Needed: the base that ties a sheet-metal aerial mast to its deck, 200 a year, for outdoor use.

Measure x aft from the mast's front face and y from its centre line, in mm. The mast is 1.9 mm aluminium 5052, 128 wide, 58 deep and open behind. Between y ±26 its front is folded in by 13. Inside bends have a 2 mm radius. A removable back panel starts 5.3 above the deck; its flanges lie inside the mast's sides, from x 38 aft.

M5 screws come up through the deck at x 17 and 41, y ±44. They are tightened from below when the mast is already closed. Three cables of up to 4 mm rise at x 35, y 0, out of a 32 mm hole in the deck.

A 200 N push aft, 319 above the deck, tries to tip the mast over its rear edge.

The mast's open lower end needs a floor that can hold screws nobody can reach from above. A 4.76 mm 5052 plate, laser-cut and tumbled, is welded inside the mast and coated with it. It stays 0.5 mm under the back panel.

Its outline follows the inside of the folded sheet, including the recess at the front, so the weld can run along the wall. On top of the plate it stops at x 36, since a bead further aft would hold up the back panel's flanges. Corner radii of 2 and 3.9 mm match the bends. The plate's front, sides and recess lie 0.4 mm clear of the sheet, a gap that the weld bridges. Without this play, a recess folded 0.2 mm too wide would keep the plate out.

Four 6.4 mm holes take M5 clinch nuts. They stay put while the screws are tightened from below. The push makes 64 N m; about the rear edge, with the screws 41 and 17 mm away, each front screw pulls with about 670 N.

The cable hole is 32 mm, like the deck's, and leaves 3.7 mm of plate to the front recess.

The part in OpenSCAD (millimetres):

```openscad
// Mast foot. The mast's front face is at x = 146, the deck's top at z = 0.

$fn = 96;
eps = 0.01;

THIN = 1.9;
PLATE = 4.76;
NEST = 0.4;  // play a side in the folded mast
CLINCH_M5 = 6.4;
MAST_X0 = 146;
MAST_X1 = 204;
MAST_Y = 64;
CHANNEL_Y = 26;
CHANNEL_DEEP = 13;
MAST_FOOT_SCREWS = [for (x = [163, 187], y = [-44, 44]) [x, y]];
MAST_CABLE_X = 181;
MAST_WELL_D = 32;

function xy(p) = [p[0], p[1]];
function unit(v) = v / norm(v);

// The arc that rounds a right-angled corner p; its third number is the radius.
function rounded(before, p, after) =
    let (
        r = p[2],
        u = unit(xy(before) - xy(p)),
        v = unit(xy(after) - xy(p)),
        centre = xy(p) + r * (u + v),
        steps = $fn / 4
    )
    [for (i = [0 : steps]) let (a = 90 * i / steps) centre - r * (v * cos(a) + u * sin(a))];

// A right-angled polygon with rounded corners, from [x, y, radius] points.
module outline(points) {
    n = len(points);
    polygon([
        for (i = [0 : n - 1])
            each rounded(points[(i + n - 1) % n], points[i], points[(i + 1) % n])
    ]);
}

// The points of one half (second coordinate positive), then their mirror images.
function mirrored(half) = concat(
    half,
    [for (i = [len(half) - 1 : -1 : 0]) [half[i][0], -half[i][1], half[i][2]]]
);

// Plain holes through the plate.
module holes(spots, d) {
    for (spot = spots)
        translate([spot[0], spot[1], -eps])
            cylinder(d = d, h = PLATE + 2 * eps);
}

MAST_INSIDE = MAST_Y - THIN;

x = MAST_X0 + THIN + NEST;
y = MAST_INSIDE - NEST;
recess = CHANNEL_Y + THIN + NEST;
half = [[MAST_X1, y, 1], [x, y, 2], [x, recess, 2], [x + CHANNEL_DEEP, recess, 2 + THIN]];

module foot() {
    difference() {
        linear_extrude(height = PLATE)
            outline(mirrored(half));
        holes(MAST_FOOT_SCREWS, CLINCH_M5);
        holes([[MAST_CABLE_X, 0]], MAST_WELL_D);
    }
}

foot();
```
